In a small peristaltic pump, three of these press a silicone tube, 9.6 mm outside and 6.4 mm inside, against a round track of 22 mm radius and roll along it. Each turns on a fixed 4 mm steel pin, 13.4 mm from the pump's axis, between two carrier faces 14.4 mm apart. The pump runs at up to 500 rpm with 0.5 N m, often for a whole shift. It must shut the tube fully without cutting it; 48,000 rollers a year.

The squeeze sets the diameter. The tube's two walls are 3.2 mm together. At 12 mm, and set back 0.1 mm by its play on the pin, the roller leaves about 2.7 mm to the track, so it presses them by some 15%: enough to shut the tube, without crushing it.

Flattened, the tube is about 13.3 mm wide, so a length of 14 mm covers it and leaves 0.2 mm to each carrier face. The roller spins at about 500 × 19.4/6 = 1,600 rpm on its pin. Acetal runs well on steel with a little grease, so it needs no bush or bearing. The bore is 4.2 mm.

At this number I mould it, parted at mid-length. The draft then falls to both ends and leaves a crown of less than 0.1 mm, which keeps the edges from digging into the tube. Each end has a ring groove 0.6 mm deep. The gate lies in one of them, so its stub can't rub on the carrier, and both ends are alike, so the roller goes in either way round.

The model, in CadQuery:

```python
"""Pump roller."""

import math
import cadquery as cq

PIN_DRAFT = 0.6
ROLLER_D = 12
ROLLER_L = 14
ROLLER_DISH = 0.6
ROLLER_PIN = 4


def tan(degrees):
    return math.tan(math.radians(degrees))


def turned(profile):
    """A body of revolution about z from (radius, z) points."""
    return cq.Workplane("XZ").polyline(profile).close().revolve(360, (0, 0), (0, 1))


rim, bore, crown = ROLLER_D / 2, ROLLER_PIN / 2 + 0.1, ROLLER_L / 2 * tan(PIN_DRAFT)
face = [(bore + crown, 0), (bore + 0.7, 0), (bore + 0.9, ROLLER_DISH), (rim - 1, ROLLER_DISH), (rim - 0.8, 0), (rim - crown, 0)]  # grooved, to sink the gate

result = turned([*face, (rim, ROLLER_L / 2), *((r, ROLLER_L - z) for r, z in reversed(face)), (bore, ROLLER_L / 2)])
```
